- Right half of the drive housing of a walking toy. It carries motor, gears and leg pivots; a left half closes it at x = 0.
- Datum: crank axis at x = 0. Places are (back, up) in mm.
- Crank journal 9 mm at (0, 0), in the outer wall at x = -22. Its 30-tooth gear is 22.1 mm across and can slide over the seam to x = -1.2.
- Gear pins 2 x 20 at (-0.5, 14), (6, 24.1), (-5, 28.7), beginning at x = -7.4, -4 and -0.6.
- Motor at (-5, 40.7): can 20-20.4 x 15-15.4 x 25-25.4, rear end near x = -16.5.
- Steel hip axle 4 mm at (-13.5, 0), fixed here.
- Link with 5.05 mm eye at (12, 0), x = -36.1 to -38.9; pushes up with 28 N.
- Arm lever turning about (1, 48) outside the wall, bore 4.8, under a 2.3 mm screw.
- Arm rod from the crank up to that lever, x = -23.5 to -25.9; needs a pad behind it.
- Circuit board 44 x 30 x 1.2, centred 19.4 up, back face at -19.8.
- Torso screw 2.3 mm, 53.2 up. Battery nut at (28.6, -9.4) needs backing.
- 200,000 a year.

All the shafts run one way, so I mould the case in ABS and pull it along them. Each shaft then sits in an uncut bore.

- Walls are 1.5 mm. A round sump gives the large gear 0.8 mm of room without deepening the whole box.
- Gear pins stand 7.6 mm deep in blind bosses, hollowed from outside to avoid thick plastic.
- The hip axle's seat is 7.5 mm long with a 3.95 mm bore, so the 4 mm rod presses in.
- Four pointed ribs centre the motor's rear end. They crush under a large can, so the 0.4 mm spread needs no adjusting.
- The link runs on a hollow 7 mm stub with a 4.8 mm journal. 28 N at 15.5 mm from the wall gives about 13 MPa, which ABS bears.
- A 4.4 mm stub carries the arm lever, a groove takes the board's end, and half a tongue stands behind the nut.
- Ears at the seam have 0.8 mm spigots that locate the other half.

The model, in CadQuery:

```python
"""Gearbox case. The right half, which carries the motor, the three gear pins and the hip axle.
Drawn at its height above the floor: x runs to the left, y backward, z up. The brief's datum, the crank axis, lies at y = -1, z = 75."""

import math
import cadquery as cq

RIB = 1.2
DRAFT = 0.6
PILOT_D = 1.8
PASS_D = 2.5
PILOT_BOSS_D = 4.6
SPIGOT = 0.8
SHOULDER_Z = 123
COVER_SCREW_Z = 65.6
NUT_Y = 27.6
TONGUE = (3.4, 2.8)  # of the gearbox, behind the nut
BOARD_W = 44
BOARD_H = 30
BOARD_T = 1.2
BOARD_Y = -20.8
BOARD_Z = 94.4
BOARD_GRIP = 1.2
LEVER_STUB_D = 4.4
LEVER_STUB_L = 2.25
LEG_X = 36
HIP_Y = -14.5
HIP_Z = 75
LINK_Y = 11
STUB_D, JOURNAL_D, RUN = 7, 4.8, 0.25  # RUN: play of a moulded bearing, on the diameter
HIP_AXLE_D = 4
PIN_D = 2
SMALL = 10
LARGE = 30
MODULE = 0.6
LAST_MODULE = 0.7
CENTRES, LAST_CENTRES = (SMALL + LARGE) * MODULE / 2, (SMALL + LARGE) * LAST_MODULE / 2
STAGE_STEP, MOTOR_X = 3.4, 8.7
STAGE_X = [MOTOR_X + 2.1 - k * STAGE_STEP for k in range(4)]
PIN_X = [x - STAGE_STEP - 8 for x in STAGE_X[:3]]  # where each gear pin begins
CRANK_AT = (-1, HIP_Z)
TRAIN_WAYS = (92, 57, 157, 90)  # degrees from each shaft to the next, from the crank up to the motor
MOTOR_D = 20
MOTOR_FLATS = 15
MOTOR_L = 25
MOTOR_OVER, MOTOR_RIB_Z, MOTOR_GRIP = 0.4, 5.5, 3  # the pocket takes cans that much larger each way; height and length of the crush ribs
LEAD_NOTCH_Z, LEAD_NOTCH = 109.6, (2.8, 5)
BOX_HALF, BOX_WALL, SUMP_R, SUMP_HALF = 22, 1.5, 13.2, 9.7
GEARBOX = [(-18.2, 68.7), (16.5, 68.7), (16.5, 106.6), (6, 111.9), (6, 125.4), (-18.2, 125.4)]
GEARBOX_EARS = [((-15.2, 65.6), 45), ((12.6, COVER_SCREW_Z), 135), ((9.6, 116), 200), ((-21.4, 121), 0)]
GEARBOX_LUG_Y, GEARBOX_LUG_Z, GEARBOX_LUG_T = GEARBOX[4][0], 128.2, 2
CRANK_JOURNAL_D = 9
ROD_X = 23.5


def polar(centre, r, degrees):
    return (centre[0] + r * math.cos(math.radians(degrees)), centre[1] + r * math.sin(math.radians(degrees)))


def lean(length):
    """What the draft takes off a face of that length."""
    return abs(length) * math.tan(math.radians(DRAFT))


def oblong(y0, y1, z0, z1):
    return [(y0, z0), (y1, z0), (y1, z1), (y0, z1)]


def around(at, w, h):
    return oblong(at[0] - w / 2, at[0] + w / 2, at[1] - h / 2, at[1] + h / 2)


def outline(points, x, by=0.0, r=0.0):
    """A closed outline at depth x, its corners rounded by r, then made larger by that much all round."""
    corners = [cq.Vector(*p) for p in points]
    if sum(a.cross(b).z for a, b in zip(corners, corners[1:] + corners[:1])) < 0:
        corners.reverse()
    up, runs = cq.Vector(0, 0, 1), []
    for before, at, after in zip(corners[-1:] + corners[:-1], corners, corners[1:] + corners[:1]):
        d1, d2 = (at - before).normalized(), (after - at).normalized()
        n1, n2 = d1.cross(up), d2.cross(up)
        corner = at + (n1 + n2) * (by / (1 + n1.dot(n2)))
        if r:
            radius = r + by if d1.cross(d2).z > 0 else r - by
            half = d1.getAngle(d2) / 2
            reach = radius * math.tan(half)
            middle = corner + (d2 - d1).normalized() * (radius / math.cos(half) - radius)
            runs.append([corner - d1 * reach, middle, corner + d2 * reach])
        else:
            runs.append([corner])
    wire = cq.Workplane("YZ", origin=(x, 0, 0)).moveTo(runs[-1][-1].x, runs[-1][-1].y)
    for start, *arc in runs:
        wire = wire.lineTo(start.x, start.y)
        if arc:
            wire = wire.threePointArc(*arc)
    return wire.wire().val()


def drafted(points, x0, x1, by=0.0, r=0.0):
    """The outline at depth x0, drawn to x1 and widened by the draft."""
    return cq.Solid.makeLoft([outline(points, x0, by, r), outline(points, x1, by + lean(x1 - x0), r)], True)


def funnel(at, x0, x1, d0, d1):
    return cq.Solid.makeCone(d0 / 2, d1 / 2, abs(x1 - x0), cq.Vector(x0, *at), cq.Vector(x1 - x0, 0, 0))


def post(at, x0, x1, d, way=1):
    """A round post of diameter d at depth x0; way 1 widens it by the draft, -1 narrows it, 0 gives a plain cylinder."""
    if way == 0:
        return cq.Solid.makeCylinder(d / 2, abs(x1 - x0), cq.Vector(x0, *at), cq.Vector(x1 - x0, 0, 0))
    return funnel(at, x0, x1, d, d + 2 * way * lean(x1 - x0))


def pilot_hole(at, mouth, way, deep, d=PILOT_D):
    """The cored hole in which a tapping screw cuts its thread, with a lead-in."""
    hole = cq.Workplane(obj=post(at, mouth, mouth + way * deep, d + 0.05, -1))
    return hole.union(funnel(at, mouth, mouth + way * 0.5, d + 0.8, d - 0.2))


SHAFTS = [CRANK_AT]
for degrees, centres in zip(TRAIN_WAYS, (LAST_CENTRES, CENTRES, CENTRES, CENTRES)):
    SHAFTS.append(polar(SHAFTS[-1], centres, degrees))
MOTOR_AT, GEARS_AT = SHAFTS[4], SHAFTS[3:0:-1]


def gearbox_form(wall=0.0, past=0.0):
    body = cq.Workplane(obj=drafted(GEARBOX, wall - BOX_HALF, past, -wall, 2))
    sump_d = 2 * (SUMP_R - wall)
    return body.union(funnel(CRANK_AT, wall - SUMP_HALF, past, sump_d, sump_d + 0.04 * (SUMP_HALF - wall + past)))


def board_block():
    """The envelope of a board holder, from the seam outward."""
    z, half = BOARD_Z, BOARD_H / 2 + 0.1 + RIB
    return drafted(oblong(BOARD_Y - BOARD_T - 0.05 - RIB, GEARBOX[0][0] + 0.6, z - half, z + half), -(BOARD_W / 2 + 0.1 + RIB), 0)


def board_holder():
    """A groove for one end of the board. The core forms it, so the wall behind the board is drafted that way."""
    lip, face = BOARD_W / 2 - BOARD_GRIP, GEARBOX[0][0] - lean(BOX_HALF) - 0.05
    relief = (
        cq.Workplane("XY", origin=(0, 0, 70))
        .polyline([(1, face), (-lip, face - lean(lip + 1)), (-lip, -30), (1, -30)])
        .close()
        .extrude(50)
    )
    groove = (
        cq.Workplane("YZ", origin=(0, BOARD_Y - BOARD_T / 2, BOARD_Z))
        .rect(BOARD_T + 0.1, BOARD_H + 0.2)
        .extrude(-(BOARD_W / 2 + 0.1))
    )
    return cq.Workplane(obj=board_block()).cut(relief).cut(groove)


def motor_seat():
    """Four pointed ribs with lead-ins centre each end of the can and crush under a large one. Stops bear on its face, and ribs under the roof keep it from turning."""
    y, z = MOTOR_AT
    face = MOTOR_X - MOTOR_L - MOTOR_OVER
    point, grip, wall = math.sqrt((MOTOR_D / 2 - 0.02) ** 2 - MOTOR_RIB_Z ** 2), face + MOTOR_GRIP, 1 - BOX_HALF

    def rib(s, up, back):
        profile = ((back, 0), (back, 0.3), (back + 0.6, 0.7), (6, 0.7), (6, -0.5), (back + 0.9, -0.5))
        return [(y + s * (point + u), z + up * (MOTOR_RIB_Z + v)) for u, v in profile]

    ribs = cq.Workplane("YZ")
    for s in (1, -1):
        for up in (1, -1):
            lead_in = cq.Solid.makeLoft([outline(rib(s, up, 0), grip), outline(rib(s, up, 0.8), grip + 2)], True)
            ribs = ribs.union(drafted(rib(s, up, 0), grip, wall)).union(lead_in)
        ribs = ribs.union(drafted(oblong(y + s * 6.2, y + s * (point + 1.5), z + MOTOR_RIB_Z - 0.4, z + MOTOR_RIB_Z + 0.6), face, wall))
        ribs = ribs.union(drafted(around((y + s * 3, z + (MOTOR_FLATS + MOTOR_OVER) / 2 + 0.7), RIB, RIB), grip, wall))
    return ribs.intersect(gearbox_form(BOX_WALL / 2))


def gearbox_half():
    """What both halves have: walls, the crank's bearing, the seats of hip axle, motor and board, a stub for the levelling link and one for the arm lever,
    a pad behind the arm rod, and half of the lug and of the tongue."""
    hip, rear, lever, end = (HIP_Y, HIP_Z), (LINK_Y, HIP_Z), (0, SHOULDER_Z), LEG_X - 0.1
    ear, seat = GEARBOX_EARS[1][0], BOX_HALF - 7.5
    pad = cq.Workplane("YZ", origin=(-BOX_HALF, -6.5, 107.6)).rect(10, 1.4).extrude(-(ROD_X - 0.2 - BOX_HALF))
    tongue = (
        cq.Workplane("YZ")
        .polyline(oblong(ear[0] + 2, NUT_Y - 0.3, ear[1] - TONGUE[1] / 2, ear[1] + TONGUE[1] / 2))
        .close()
        .extrude(-TONGUE[0] / 2)
    )
    half = (
        gearbox_form()
        .union(board_holder())
        .union(post(rear, -end, -BOX_HALF, STUB_D))
        .union(post(rear, -end, -(LEG_X + 4.5), JOURNAL_D, -1))
        .union(funnel(rear, -(LEG_X + 4.5), -(LEG_X + 5), JOURNAL_D - 0.2, JOURNAL_D - 1))
        .union(post(lever, -BOX_HALF, -(BOX_HALF + LEVER_STUB_L), LEVER_STUB_D, 0))
        .union(pad)
        .union(drafted(oblong(GEARBOX_LUG_Y - 0.05, GEARBOX_LUG_Y + GEARBOX_LUG_T - 0.05, 121.4, GEARBOX_LUG_Z + 3.3), -4.6, 0))
        .union(tongue)
        .cut(gearbox_form(BOX_WALL, 0.5))
    )
    for y in (HIP_Y + 3, LINK_Y - 3):
        half = half.union(drafted(oblong(y - RIB / 2, y + RIB / 2, GEARBOX[0][1] + 1, HIP_Z + 8), -(seat + 0.3), 1 - BOX_HALF))
    lug_hole = cq.Workplane("XZ", origin=(0, 4, GEARBOX_LUG_Z)).circle(PASS_D / 2).extrude(-5)
    return (
        half.union(post(hip, -seat, 1 - BOX_HALF, HIP_AXLE_D + 2.8))
        .union(post(lever, 4.5 - BOX_HALF, 1 - BOX_HALF, LEVER_STUB_D))
        .union(motor_seat())
        .cut(post(rear, 2 - BOX_HALF, 1.5 - end, STUB_D - 2.8, -1))
        .cut(post(rear, -end, -42, PILOT_D))
        .cut(post(hip, -seat, -BOX_HALF, HIP_AXLE_D - 0.05, 0))
        .cut(pilot_hole(lever, -(BOX_HALF + LEVER_STUB_L), 1, 6.8))
        .cut(post(CRANK_AT, 2 - BOX_HALF, -BOX_HALF, CRANK_JOURNAL_D + RUN, 0))
        .cut(lug_hole)
    )


def lead_notch():
    """Where the motor's leads leave the case, at the seam."""
    y0, y1 = GEARBOX[0][0] - 1, GEARBOX[0][0] + BOX_WALL + 0.5
    return (
        cq.Workplane("YZ", origin=(1, (y0 + y1) / 2, LEAD_NOTCH_Z))
        .rect(y1 - y0, LEAD_NOTCH[1])
        .extrude(-(1 + LEAD_NOTCH[0]))
    )


def gearbox_ear(at, toward, thick):
    def slot(x, d):
        return cq.Workplane("YZ", origin=(x, *polar(at, 2, toward))).slot2D(4 + d, d, toward).val()

    d = PILOT_BOSS_D + 0.2
    ear = cq.Solid.makeLoft([slot(-thick, d), slot(0, d + 2 * lean(thick))], True)
    return cq.Workplane(obj=ear).cut(gearbox_form(BOX_WALL / 2, 1))


def pin_seat(k):
    """The blind seat of a gear pin in its boss, with a lead-in, and the core that hollows the boss from outside."""
    at, mouth, floor = GEARS_AT[k], STAGE_X[k + 1] - 0.4, PIN_X[k]
    seat = cq.Workplane(obj=post(at, floor, mouth, PIN_D + 0.04)).union(funnel(at, mouth, mouth - 0.8, PIN_D + 0.7, PIN_D - 0.2))
    return seat, post(at, floor - 1.4, -(BOX_HALF + 1), 2)


case = gearbox_half()
for at, toward in GEARBOX_EARS:
    case = case.union(gearbox_ear(at, toward, 7)).union(post(at, 0, SPIGOT, PILOT_BOSS_D, 0))
for k, at in enumerate(GEARS_AT):
    case = case.union(post(at, STAGE_X[k + 1] - 0.4, 1 - BOX_HALF, PIN_D + 2.2))
case = case.cut(lead_notch())
for k in range(3):
    seat, core = pin_seat(k)
    case = case.cut(seat).cut(core)
for at, _ in GEARBOX_EARS:
    case = case.cut(pilot_hole(at, SPIGOT, -1, 8))

result = case
```
